The cage of a printing machine needs a clear roof that keeps dust out and lets light in. Forty a year.

It lies on a frame of 40 mm slotted rails, 1,140 wide and 930 deep outside. There are rails all round and one more fore and aft along the middle. At each corner a post comes up through the frame and ends in a plastic cap, 40 x 40, which stands 3 mm proud of the rails.

The side rails and the middle rail have 8 mm slots on top that take M5 nuts anywhere along them. Nothing stands on the roof; it bears its own weight. The room may be 20 degrees warmer or colder than on the day of assembly. It is cleaned with soapy water, never with thinners.

Clear, light and flat: I cut it by laser from 4 mm acrylic, which leaves clean edges and needs no tool. The open spans are 510 wide. Even if only the fore-and-aft rails held it, the pane would sag 2.4 mm under its own weight, so 4 mm will do.

The sheet is 1,124 x 914, which keeps its edge 8 inside the frame's. The corners are notched, 2 clear of the caps, because the pane would otherwise ride on them.

Heat decides the holes. Acrylic grows about 47 millionths per degree more than the aluminium below. Over the 1,100 between the outer screws, 20 degrees make 1.0 mm, or 0.5 to each side of the middle. Holes of 6.5 for M5 screws give 0.75. There are six, two over each fore-and-aft rail, 120 from the frame's front and back.

CAD program (build123d, mm):

```python
"""Roof pane."""

from build123d import *

RIGHT, BACK, UP = Vector(1, 0, 0), Vector(0, 1, 0), Vector(0, 0, 1)
BAR = 40
HALF = BAR / 2
WIDTH = 1140
DEPTH = 930
INNER = WIDTH / 2 - BAR
POST_X = WIDTH / 2 - HALF
PANE_T = 4
PANEL_HOLE = 6.5
ROOF_HOLES = [(x, y) for x in (-POST_X, 0, POST_X) for y in (120, DEPTH - 120)]


def pose(point, way=UP, across=None):
    """The place at a point whose z looks along way, and whose x lies along across."""
    way = Vector(way)
    return Plane(Vector(point), across or (BACK if abs(way.X) > 0.9 else RIGHT), way).location


def drill(points, way, d, depth):
    """Holes in the face that looks along way."""
    with Locations(*(pose(p, way) for p in points)):
        Cylinder(d / 2, depth, align=(Align.CENTER, Align.CENTER, Align.MAX), mode=Mode.SUBTRACT)


def outline(points, plane=Plane.XY):
    """A sketch through corners (u, v), or (u, v, radius) where they are rounded."""
    with BuildSketch() as sketch:
        corners = [p[:2] for p in points]
        area = sum(a[0] * b[1] - a[1] * b[0] for a, b in zip(corners, corners[1:] + corners[:1]))
        Polygon(*(corners if area > 0 else corners[::-1]), align=None)
        for p in points:
            if len(p) > 2:
                fillet(sketch.vertices().sort_by_distance((p[0], p[1], 0))[0], p[2])
    return plane * sketch.sketch


def prism(points, axis, start, end, mode=Mode.ADD):
    """An outline drawn along X (points are y, z), Y (x, z) or Z (x, y)."""
    plane, way = {"X": (Plane.YZ.offset(start), RIGHT), "Y": (Plane.XZ.offset(-start), BACK), "Z": (Plane.XY.offset(start), UP)}[axis]
    extrude(outline(points, plane), end - start, dir=way, mode=mode)


def mirrored(half):
    """An outline that is symmetric about u = 0, from its right half."""
    return half + [(-p[0], *p[1:]) for p in reversed(half)]


def flat(points, thickness, holes=(), windows=()):
    """A piece cut from sheet, with round holes (x, y, d) and shaped windows."""
    with BuildPart() as sheet:
        prism(points, "Z", 0, thickness)
        for d in {h[2] for h in holes}:
            drill([(h[0], h[1], thickness) for h in holes if h[2] == d], UP, d, thickness)
        for window in windows:
            prism(window, "Z", 0, thickness, Mode.SUBTRACT)
    return sheet.part


notch = BAR + 2
half = [(INNER - 2, 8), (INNER - 2, notch, 2), (WIDTH / 2 - 8, notch), (WIDTH / 2 - 8, DEPTH - notch), (INNER - 2, DEPTH - notch, 2), (INNER - 2, DEPTH - 8)]

result = flat(mirrored(half), PANE_T, [(*at, PANEL_HOLE) for at in ROOF_HOLES])
```
